This is the fixed core of a small outrunner motor that hangs under a drone's arm. 8,000 a year.

Datum: the mounting face, z = 0, with everything below it negative; mm.

- Arm: 3.5 thick, four M2 x 6 screws from above on a 12 circle, 90° apart. On a rear arm one of the four is M2 x 8, through a 1.5 clip.
- Two bearings, 3 x 7 x 3. The upper one's top face is at z = -0.2. The lower one's underside is at -8.4, where the rotor's boss pushes it up with 7.9 N.
- That boss, 6.2 across, turns inside the part below -8.4.
- Wound stator: bore 9.04, from z = -5.6 to -11.6, bonded on. Its three wires leave upward and sideways to the arm.
- The rotor's floor has a raised middle at z = -12.2.

Peak torque is 0.108 N m. At 22.2 V the rotor turns at 32,000 rpm with its propeller and at up to 43,500 rpm without, so both bearings must share one axis. It runs warm, in dusty air.

Coaxial bearing seats decide the process: a turned part, with the lugs milled and tapped afterwards. 7075-T6 holds M2 threads in a 3 mm flange, where the M2 x 6 screws engage 2.5 mm and the M2 x 8 all 3 mm.

Both seats are bored 6.99 mm, a light press for the 7 mm rings. At 60 K of warming the aluminium outgrows the steel by about 0.005 mm, half of that press, so retaining compound holds the rings as well. Between them a 6 mm bore leaves a shoulder for each. The lower bearing pushes up against its shoulder, so thrust goes into solid metal and not into the press fit. Below the seat the bore opens to 7.2 mm, 0.5 mm clear of the turning boss all round.

The tube is 9 mm outside, about 1 mm thick at the lower seat, and ends at -11.6, 0.6 mm above the rotor. A 10 mm collar stops the stator at -5.6.

Four narrow lugs carry the screws, and the wires leave between two of them. At peak torque each screw takes 0.108 / (4 x 0.006) = 4.5 N.

The model, in FreeCAD:

```python
"""Motor base."""

import math
import FreeCAD as App
import Part
from FreeCAD import Vector

MOTOR_CIRCLE = 12
FLANGE_T, LUG_R, HUB_D, COLLAR_D, TUBE_D, TUBE_BORE, TUBE_END = 3, 2.2, 11, 10, 9, 6, -11.6
BEARING, BEARING_SEAT, TOP_SEAT, LOW_SEAT, TUBE_RELIEF = (3, 7, 3), 6.99, -3.2, -5.4, 7.2  # 683
STATOR_Z = -5.6
BOSS_TOP = LOW_SEAT - BEARING[2]
LEAD_IN = 0.3
LUG_FILLET = 1.6
ORIGIN, Z_AXIS = Vector(0, 0, 0), Vector(0, 0, 1)


def turned(profile):
    """A solid of revolution about z from corners (r, z)."""
    points = [Vector(r, 0, z) for r, z in profile]
    face = Part.Face(Part.makePolygon(points + points[:1]))
    return face.revolve(ORIGIN, Z_AXIS, 360)


def base_sketch():
    """Four lugs round the hub; the phase wires leave between two of them."""
    hub_r, lug_x = HUB_D / 2, MOTOR_CIRCLE / 2
    # fillet between the side of a lug and the hub
    centre_y = LUG_R + LUG_FILLET
    centre = Vector(math.sqrt((hub_r + LUG_FILLET) ** 2 - centre_y ** 2), centre_y, 0)
    outward = Vector(centre).normalize()
    on_lug = Vector(centre.x, LUG_R, 0)
    on_hub = outward * hub_r
    middle = centre + (Vector(0, -1, 0) - outward).normalize() * LUG_FILLET

    def swapped(p):
        """The point mirrored to the next lug."""
        return Vector(p.y, p.x, 0)

    lug_end = Vector(lug_x, LUG_R, 0)
    diagonal = hub_r * math.sqrt(0.5)
    quarter = [
        Part.Arc(Vector(lug_x, -LUG_R, 0), Vector(lug_x + LUG_R, 0, 0), lug_end).toShape(),
        Part.LineSegment(lug_end, on_lug).toShape(),
        Part.Arc(on_lug, middle, on_hub).toShape(),
        Part.Arc(on_hub, Vector(diagonal, diagonal, 0), swapped(on_hub)).toShape(),
        Part.Arc(swapped(on_hub), swapped(middle), swapped(on_lug)).toShape(),
        Part.LineSegment(swapped(on_lug), swapped(lug_end)).toShape(),
    ]
    edges = [e.rotated(ORIGIN, Z_AXIS, angle) for angle in (0, 90, 180, 270) for e in quarter]
    return Part.Face(Part.Wire(edges))


seat, lead = BEARING_SEAT / 2, LEAD_IN
base = base_sketch().extrude(Vector(0, 0, -FLANGE_T))
base = base.fuse(turned([(0, -FLANGE_T), (COLLAR_D / 2, -FLANGE_T), (COLLAR_D / 2, STATOR_Z), (TUBE_D / 2, STATOR_Z),
                         (TUBE_D / 2, TUBE_END + lead), (TUBE_D / 2 - lead, TUBE_END), (0, TUBE_END)])).removeSplitter()
base = base.cut(turned([(0, 0), (seat + lead, 0), (seat, -lead), (seat, TOP_SEAT), (TUBE_BORE / 2, TOP_SEAT), (TUBE_BORE / 2, LOW_SEAT), (seat, LOW_SEAT),
                        (seat, BOSS_TOP), (TUBE_RELIEF / 2, BOSS_TOP - lead), (TUBE_RELIEF / 2, TUBE_END), (0, TUBE_END)])).removeSplitter()
hole = Part.makeCylinder(1, FLANGE_T, Vector(MOTOR_CIRCLE / 2, 0, -FLANGE_T))
base = base.cut([hole.rotated(ORIGIN, Z_AXIS, angle) for angle in (0, 90, 180, 270)]).removeSplitter()

result = base
Part.show(result)
```
